A drone's arm is a 36 mm aluminium tube with a 2 mm wall, and its square-cut inner end opens into the electronics housing. A web from 4.6 to 6.6 mm above the tube's axis divides a dry controller bay below from a vented channel above, which holds five cooling fins on the web, and which spray and wash water can enter. This part closes that end, so that neither the housing nor the bay takes in water. Four wires must pass, placed from the axis as (across, up): two of 3.5 mm at (±7.2, 0), one of 1.5 mm at (0, 1), and an antenna lead of 1.5 mm at (2.2, 10), which comes along the channel. Nothing moves, but the arm vibrates. There are 10 mm free in front of the tube, and 2,000 are wanted a year.

A plug shaped to fit both the bay and the channel would have to follow the web and every fin. A flat disc on the tube's end face covers both at once, and needs only a clean saw cut to sit on.

It is EPDM, which stands water and weather, cut with its holes in one stroke of a steel-rule die. The disc is 36 mm across, flush with the tube, so it has the full 2 mm wall as a seat. A bed of sealant holds it there and fills any gap along the web.

Each hole has its wire's own diameter, so the rubber touches the wire but doesn't squeeze it. The sealant makes the joint tight: a bead goes round each wire, above all round the antenna lead, which comes out of the wet channel. The thickness of 2 mm is soft enough to follow the vibrating wires, and leaves 8 of the 10 mm free for them to bend.

The model, in CadQuery:

```python
"""Side root seal. It lies flat: the arm's up is its +Y, and the arm's axis is its Z."""

import cadquery as cq

ROOT_D = 36
WEB_Z = 4.6
SLOT_ROWS = (-6.6, -2.2, 2.2, 6.6)
SEAL_T = 2
PHASE_D = 3.5
THROTTLE_D = 1.5
AERIAL_D = 1.5
ESC_T = 1.6
FILLER_T = 1.2
SUPPLY_PAD = (-82.2, 7.2)

ESC_UNDER = WEB_Z - FILLER_T - ESC_T
ROOT_WIRES = [(y, ESC_UNDER - d / 2, d) for y, d in ((SUPPLY_PAD[1], PHASE_D), (-SUPPLY_PAD[1], PHASE_D), (0, THROTTLE_D))]
AERIAL_WAY = (SLOT_ROWS[2], 10, AERIAL_D)
wires = [*ROOT_WIRES, AERIAL_WAY]

seal = cq.Workplane("XY").circle(ROOT_D / 2)
for y, z, d in wires:
    seal = seal.moveTo(y, z).circle(d / 2)

result = seal.extrude(SEAL_T)
```
